A polished steel pin of 3.85 mm slides 0.8 mm up and down through a steel web in a gas regulator, and this guide must keep it central without steel rubbing on steel or any lubricant. The web has a 7 mm hole, 5.5 mm long, with a 0.3 mm chamfer at its upper face; above that face a thin diaphragm hangs at 3.5 mm and sinks by 0.8 mm. It works in ultra-clean argon, helium, nitrogen or oxygen between −26 and 74 °C, and 1,000 a year are wanted.

The guide has to run dry, shed nothing into the gas and be safe in oxygen. PCTFE does that and is stiff enough to hold a press fit. It is turned from rod, gripped lightly.

The outside is 7.06 mm for a 7 mm hole, so it holds by 0.06 mm of press, with a 0.3 mm chamfer to start it. Pressing closes the 4 mm bore by about the same amount, which leaves the pin some 0.09 mm of play.

A 9 mm flange, 1.5 mm thick, stops the guide on the web's upper face and lengthens the bore to 7 mm. With the diaphragm fully down, 1.2 mm of air remains above the flange. The lower end finishes flush with the web.

The model, in FreeCAD:

```python
"""Poppet guide."""

import FreeCAD as App
import Part
from FreeCAD import Vector

HOLDER_RECESS = 6.5
WEB_Z = 9.5
WEB_T = 2.5
GUIDE_D = 7
GUIDE_FLANGE = 1.5
PIN_D = 4
GUIDE_L = WEB_Z + WEB_T - HOLDER_RECESS
CHAMFER = 0.3

d = GUIDE_D + 0.06  # 0.06 of press in the web's hole
tip = Part.makeCone(d / 2 - CHAMFER, d / 2, CHAMFER, Vector(0, 0, -GUIDE_L))
barrel = Part.makeCylinder(d / 2, GUIDE_L - CHAMFER, Vector(0, 0, CHAMFER - GUIDE_L))
flange = Part.makeCylinder(9 / 2, GUIDE_FLANGE)
bore = Part.makeCylinder(PIN_D / 2, GUIDE_L + GUIDE_FLANGE + 2, Vector(0, 0, -GUIDE_L - 1))
guide = barrel.multiFuse([tip, flange]).removeSplitter().cut(bore)

result = guide
Part.show(result)
```
